When a cell sorter's lid is open, this upright wall keeps hands in the front optics bay away from the lasers and wiring behind. From the front left corner on the bench, its rear face is at y = 262; it stands on a steel shelf at z = 400, between steel walls at x = 102 and 693, the right one with a lip at z 610–612 that reaches left to x = 667. The lid's stay, rated for 400 N, pivots on an M5 bolt at x = 330, z = 575, lies within 9 mm behind the wall and rises to the left past z = 612. Three laser fibres pass through a grommet for a 32 mm hole at x = 150, z = 520, and in front, covers that reach back to y = 235 are lifted out upward. The yearly need is 200.

Besides screening the lasers, the wall has to hold the lid's stay. I take 2 mm DC01, laser-cut and folded once, as it stands on the shelf and is welded to the steel walls at both ends. The stay's full 400 N presses on the 5 mm bolt's hole with 400 / (5 x 2) = 40 MPa, far below what makes this steel yield.

The fourth side, the top, would be a free edge only 37 mm above that bolt. A 20 mm flange stiffens it. The flange must point forward, since the stay rises past the top edge right behind the wall. It ends at y = 242, so covers that reach to y = 235 still lift out past it with 7 mm to spare.

At the top right, a notch 27 mm wide and 6 mm high lets the neighbouring wall's lip through. The bolt's hole is 5.2 mm. The fibres' hole is 32 mm, for a grommet that keeps them off the cut edge.

The model, in OpenSCAD:

```openscad
// Partition.

$fn = 96;

CAB_W = 695;
CAB_TOP = 612;
T = 2;
LIP = 28;
INSIDE = CAB_W - T;
BAY_X = 102;
SHELF_Z = 400;
PARTITION_Y = 260;
GROMMET = 32;
LASER_PORT = [150, 520];
STAY_LOW = [330, 575];
STAY_HOLE = 5.2;
STAY_Y = PARTITION_Y + T;
FLANGE = 20;
eps = 0.01;

// Area under the bend, from the low corner (y0, z0) out to radius r.
module bend_area(r, y0, z0) {
    y = STAY_Y - 2 * T;
    z = CAB_TOP - 2 * T;
    hull() {
        translate([y, z]) circle(r);
        polygon([[y0, z0], [y + r, z0], [y0, z + r]]);
    }
}

// Upright sheet with a square bend to the front at its top, inner radius T.
module section() {
    difference() {
        bend_area(2 * T, STAY_Y - FLANGE, SHELF_Z);
        bend_area(T, STAY_Y - FLANGE - 1, SHELF_Z - 1);
    }
}

// Round hole through the upright sheet, at [x, z].
module hole(spot, d) {
    translate([spot[0], STAY_Y + eps, spot[1]])
        rotate([90, 0, 0])
            cylinder(d = d, h = T + 2 * eps);
}

difference() {
    translate([BAY_X, 0, 0])
        rotate([90, 0, 90])
            linear_extrude(INSIDE - BAY_X) section();

    hole(LASER_PORT, GROMMET);
    hole(STAY_LOW, STAY_HOLE);

    translate([CAB_W - LIP - 1, STAY_Y - FLANGE - eps, CAB_TOP - 3 * T])
        cube([LIP + 1, FLANGE + 2 * eps, 3 * T + eps]);
}
```
